Gate and sense signals run along both sides of four ceramic plates in a power module. One conductor serves every place, 16 per module, so 800,000 a year.

- Each plate is 52 x 40 mm. Measured from its middle, the conductors' centre lines are at 22.05 and 24.25 mm on either side, parallel to the 40 mm edges.
- Power copper ends at 20.3 mm and may differ by 1200 V: keep 0.8 mm clear, under gel.
- Keep 0.8 mm of ceramic bare at every edge.
- The two signals of a pair differ by some 15 V: keep 0.5 mm between them.
- Each conductor carries one resistor chip, 1.5 x 1.5 mm, with a contact below. On one plate, each also takes a driver wire.
- Wires link it to the next plate; their 1.4 mm stitches are centred 17.75 mm from the middle, toward either end.
- Current: pulses of some amperes.

The resistor chip sets the width. A 1.5 mm strip supports the whole contact, and still leaves 0.7 mm between the pair and 1 mm to the power copper and to the ceramic's edge. It leaves no spare copper beside the chip, so the chip must be placed accurately.

The length is 38 mm. That leaves 1 mm of bare ceramic at each end and reaches about 0.5 mm past the link stitches. Being a plain symmetrical strip, it fits all 16 places either way round.

Current does not matter here: 0.3 mm foil gives 0.45 mm² for short pulses. The strip is blanked from oxygen-free copper with 0.4 mm corner radii and left bare for bonding to the ceramic.

CAD program (CadQuery, mm):

```python
"""Signal track."""

import cadquery as cq

SUBSTRATE_L = 40
COPPER_T = 0.3
BARE_RIM = 1
TRACK_R = 0.4
COPPER_Y = SUBSTRATE_L / 2 - BARE_RIM
RAIL_W = 1.5

result = (
    cq.Workplane("XY")
    .rect(RAIL_W, 2 * COPPER_Y)
    .extrude(COPPER_T)
    .edges("|Z")
    .fillet(TRACK_R)
)
```
